Where a 16 mm braided hose leaves the end of its support spring, it swings about and would chafe on a brass collar. A guide is needed inside that collar. From the spring's cut end outward, the collar has a space 31.46 mm across and 2 mm high, then a 27 mm bore that ends at 8 mm. The hose's end nut, 21.0 mm across, has to pass through the guide when the hose is changed. The hose bears sideways with up to 15 N, wet and with detergent about. Make 3,000 a year.

The hose needs something smooth that wears itself before it wears the braid, so this is acetal, injection-moulded.

The nut sets the bore: 22 mm at the narrow end, 0.5 mm a side more than the nut. It opens to 22.3 mm at the flange, which is draft for the core. The sleeve is 26.8 mm outside, tapering to 26.5 mm, and drops into the 27 mm bore without force. Its wall is a little over 2 mm, close to the flange's thickness, so the piece cools evenly.

A flange 30 mm across and 2 mm thick fills the space's height. The spring's end and the collar's shoulder trap it, and no glue or clip is needed. The whole is 7 mm long, 1 mm short of the collar's end, and the hose meets plastic well before it could reach the wider brass bore.

The hose swings and bears just at the 22 mm end of the bore, and a sharp corner there would chafe the braid. So this inner edge is rounded to 1.5 mm, which leaves about 0.7 mm of the 2.25 mm wall flat at the end. The mould's sleeve half forms the round, and its seam with the core must be free of flash.

The part in CadQuery (millimetres):

```python
"""Spring bush."""

import cadquery as cq

COLLAR_BORE = 27
BUSH_D, BUSH_L, BUSH_BORE, BUSH_FLANGE = 30, 7, 22, 2
MOUTH_R = 1.5  # round at the bore's outer end, where the hose bears

# Half section in (radius, height), revolved about Z
result = (
    cq.Workplane("XZ")
    .polyline(
        [
            ((BUSH_BORE + 0.3) / 2, 0),
            (BUSH_D / 2, 0),
            (BUSH_D / 2, BUSH_FLANGE),
            ((COLLAR_BORE - 0.2) / 2, BUSH_FLANGE),
            ((COLLAR_BORE - 0.5) / 2, BUSH_L),
            (BUSH_BORE / 2, BUSH_L),
        ]
    )
    .close()
    .revolve(360, (0, 0, 0), (0, 1, 0))
    .faces(">Z")
    .edges(cq.selectors.RadiusNthSelector(0))  # the inner edge
    .fillet(MOUTH_R)
)
```
